A hand pump's valve block stands on this shelf in the head of a shop press. All sizes in mm from the plunger's axis at the shelf's top face; x right, y back.

- Block: its underside reaches from x = -26 to 60 and from y = -38 to 49, with three M8 threads at (-10, 38), (36, 38) and (36, -27).
- Hanging from the block, through the shelf: the plunger, 25 diameter, at (0, 0); a stop ring, 28 diameter, at (22, 0); the lever's bracket, 46 x 19, centred on (0, -27).
- Head plates: inner faces at y = 95.4 and y = -47.4.
- Right legs: flats whose edges begin at x = 26, with inner faces at y = 89 and y = -41.
- Load: up to 400 N down on the lever, 0.65 m ahead of the plunger, so 260 N m tipping the block forward.
- 1,500 a year; welded into the frame.

The tipping moment decides this piece. The block's front presses down on the shelf beside the opening for plunger and bracket, while the two rear screws, about 60 mm behind that line, pull up with some 4.3 kN between them. I use 9.53 mm S355 plate and weld it to both head plates and to the legs.

The right-hand screws lie beyond the legs' left edges, so the shelf narrows there to a 130 mm tongue that fits between the legs. Its shoulders stop 0.5 mm short of them.

One window clears all that hangs from the block: 1 mm round the stop ring, 2.5 mm beside plunger and bracket. A bridge in front of the bracket would be only about 8 mm wide, so the window runs out to the front edge. Its corners have a 4 mm radius. The outline is laser-cut, and the three 9 mm screw holes are drilled in a jig to match the block.

CAD program (CadQuery, mm):

```python
"""Pump shelf. Its origin lies on its underside, 24 mm behind the plunger's axis, midway between the head plates."""

import cadquery as cq

SIDES = (-1, 1)
CLEARANCE = {4: 4.5, 5: 5.5, 6: 6.6, 8: 9, 10: 11}  # ISO 273 holes for metric screws
MEDIUM = 6.35
HEAVY = 9.53
PLATE_PLAY = 0.5  # where one plate passes another
OPENING = 540
LEG_GAP = 130
LEG_IN = LEG_GAP / 2
LEG_OUT = LEG_IN + MEDIUM
HEAD_T = HEAVY
HEAD_OUT = LEG_OUT + HEAD_T
PUMP_SHELF_XS, PUMP_SHELF_T = (204, 298), HEAVY  # carries the lever's moment
PUMP_X = 244
LINK_Y = -51
LEVER_ARM = 27
PUMP_Y = LINK_Y + LEVER_ARM
VALVE_SCREWS = [(-10, 38), (36, 38), (36, -27)]
PUMP_WINDOW_HALF, PUMP_WINDOW_R = OPENING / 2 - PLATE_PLAY - PUMP_X, 4  # in the shelf, round clevis, plunger and stop; it is open to the front
PUMP_WINDOW = [(PUMP_WINDOW_HALF, -15), (37, -15), (37, 15), (-15, 15), (-15, -15), (-PUMP_WINDOW_HALF, -15)]


def plan_view(x):
    """A workplane that reads in the press's x and y, for a piece whose origin lies at x."""
    return cq.Workplane("XY", origin=(-x, 0, 0))


x_back, x_front = PUMP_SHELF_XS
x_step = OPENING / 2 - PLATE_PLAY
plate = [
    (x_back, -LEG_OUT),
    (x_step, -LEG_OUT),
    (x_step, -LEG_IN),
    (x_front, -LEG_IN),
    (x_front, LEG_IN),
    (x_step, LEG_IN),
    (x_step, LEG_OUT),
    (x_back, LEG_OUT),
]
shelf = (
    plan_view(PUMP_X)
    .polyline(plate)
    .close()
    .pushPoints([(PUMP_X + x, PUMP_Y + y) for x, y in VALVE_SCREWS])
    .circle(CLEARANCE[8] / 2)
    .extrude(PUMP_SHELF_T)
)

window = [(PUMP_X + x, PUMP_Y + y) for x, y in PUMP_WINDOW]
opening = (
    plan_view(PUMP_X)
    .polyline([*window, *((PUMP_X + s * PUMP_WINDOW_HALF, -HEAD_OUT) for s in SIDES)])
    .close()
    .extrude(PUMP_SHELF_T)
    .edges("|Z")
    .edges("not <Y")
    .fillet(PUMP_WINDOW_R)
)

result = shelf.cut(opening)
```
